Inside each surge-protector pole, one conductor must link two wire terminals and feed three protective branches. Take the pole's middle as x = 0, the rail's middle as z = 0 and the conductor's front face as y = 0; all in mm.

Terminal screws, M5 at 2.5 Nm, press on the front face at x = ±9, z = 36, with about 2500 N each. Steel clamps surround the conductor there: 8.6 wide inside, from z = 30.5 to 41.5. They press the wire against its back.

Three solder tabs, 5.5 wide, lie on the front face from z = 22 to 29.5, centred near x = -9.4, 1 and 11.4.

The housing is 31.5 wide here; the branches end at z = 20. Supports behind will be set to suit the thickness.

It carries 63 A from terminal to terminal for good, at no more than 4 A/mm², and 25 kA lightning impulses. A wire may pull with 135 N. Make 80,000 a year.

Everything that touches this conductor can meet a flat face, so it is a flat blank: tinned copper, stamped in one stroke, with no bends to hold in tolerance.

A spine 31.3 x 8.2 mm runs across the three branches and gives each tab its full soldering length. Two tongues, 8 mm wide, reach z = 40.5, past the screws at z = 36. They leave 0.3 mm on each side inside the clamps, but only 0.1 mm at the clamps' lower end, z = 30.5, where the radii at the tongues' roots reach in.

The tongue is the narrowest place for the lasting current. At 2.28 mm thickness it has 18.2 mm², so 63 A gives 3.5 A/mm². At this width, 1.9 mm would already pass the limit of 4.

Corners have 1 mm radii, also where the tongues leave the spine. The spine's long edges are straight, so the housing's walls can hold the bar when a wire is pulled.

CAD program (build123d, mm):

```python
"""Line bridge. Here z = 0 is the spine's middle, 26 mm above the rail's middle."""

from build123d import *

ROOM_W = 31.3
TERMINAL_X = 9
BAR_T = 2.28
BAR_R = 1
SPINE_H = 8.2
TONGUE_W = 8
TONGUE_TIP = 14.5


def bar_outline(tongues, way):
    """A flat spine across the three branches, with a tongue into each cage."""
    end, edge, half = ROOM_W / 2, SPINE_H / 2, TONGUE_W / 2
    teeth = [corner for x in tongues for corner in ((x + half, edge), (x + half, TONGUE_TIP), (x - half, TONGUE_TIP), (x - half, edge))]
    return [(x, way * z) for x, z in [(-end, edge), (-end, -edge), (end, -edge), (end, edge), *teeth]]


outline = bar_outline((TERMINAL_X, -TERMINAL_X), 1)

with BuildPart() as bar:
    with BuildSketch(Plane.XZ):
        with BuildLine():
            FilletPolyline(*outline, radius=BAR_R, close=True)
        make_face()
    extrude(amount=BAR_T, dir=(0, 1, 0))

result = bar.part
```
